- Dark backing plate that sets off a machine's main controls on a white sheet-steel pillar.
- One per machine, 200 a year.
- Datum: on the pillar's front, midway between the two columns of controls and 3 mm above their lowest pair. The pillar's front is flat from x = -82 to 123, and free from z = -145 (a keyboard shelf) to 213.
- Six controls with 19 mm threads and 22 mm heads sit at x = ±20, z = 75, 36 and -3. An emergency stop with a 22 mm thread and a 60 mm yellow disc sits at x = 0, z = -47.
- The pillar is 2 mm thick and has matching holes. The controls have panel nuts behind it and at least 14 mm of thread.
- A white frame, 106 x 196 mm, is glued to its face round the controls, centred at z = 10.
- Operators hit the stop button hard.

The controls pass through plate and pillar, and their own nuts clamp the two together, so the plate needs no screws. It is flat 2 mm 5052 sheet, laser-cut and powder-coated dark. With the pillar it makes 4 mm under the stop button, well within the 14 mm of thread.

Holes are 19.3 and 22.3 mm, 0.3 mm over the threads, so that all seven line up with those in the pillar. The outline is 132 x 266 mm with 16 mm corners. It stays 12 mm above the keyboard shelf and on the flat of the pillar, and leaves 13 mm of dark border on each side of the white frame.

The model, in build123d:

```python
"""Console plate."""

from build123d import *

HOME = Location()
FACING = {"+Z": (0, 0, 0), "-Z": (180, 0, 0), "+X": (0, 90, 0), "-X": (0, -90, 0), "+Y": (-90, 0, 0), "-Y": (90, 0, 0)}


def pm(half, mid=0):
    """The two values that lie half to each side of mid."""
    return (mid - half, mid + half)


def grid(first, second):
    return [(a, b) for a in first for b in second]


def spots(face, level, points=((0, 0),)):
    """Places on the face that looks that way at that level, with z outward; points are the other two coordinates."""
    k = "XYZ".index(face[1])
    return [Location((*p[:k], level, *p[k:]), FACING[face]) for p in points]


def within(frames, places):
    return [frame * place for frame in frames for place in places]


SHEET = 2
CONSOLE_X = 667
CONSOLE = (132, 266)
CONSOLE_Z = 1137
BUTTON_D, STOP_D = 19, 22  # panel threads; the stop button's hole is IEC 60947-5-1
*BUTTONS, KEY_SWITCH = grid(pm(20, CONSOLE_X), (1212, 1173, 1134))
START_BUTTON = BUTTONS.pop(3)
STOP_BUTTON = (CONSOLE_X, 1090)
POWER_BUTTON = (CONSOLE_X, 774)
USB_PORTS = [(x, z) for z, x in grid((880, 820), pm(22, CONSOLE_X))]
CONSOLE_AT = Pos(CONSOLE_X, 0, CONSOLE_Z)
UNDER = (Align.CENTER, Align.CENTER, Align.MAX)
CUT = Mode.SUBTRACT


def holes(places, d, depth):
    with Locations(*places):
        Cylinder(d / 2, depth, align=UNDER, mode=CUT)


def seen_from(at, places, frames=(HOME,)):
    return within([at.inverse()], within(frames, places))


def control_holes(at):
    """Holes of the controls, through plate and pillar; the USB ports and the power button sit lower on the pillar, and their cuts miss this plate."""
    holes(seen_from(at, spots("-Y", -SHEET, [*BUTTONS, START_BUTTON, KEY_SWITCH, *USB_PORTS])), BUTTON_D + 0.3, 2 * SHEET)
    holes(seen_from(at, spots("-Y", -SHEET, [STOP_BUTTON, POWER_BUTTON])), STOP_D + 0.3, 2 * SHEET)


size = CONSOLE
radius = 16
at = CONSOLE_AT

with BuildPart() as plate:
    with BuildSketch(Plane.XZ):
        RectangleRounded(*size, radius)
    extrude(amount=SHEET)
    control_holes(at)

result = plate.part
```
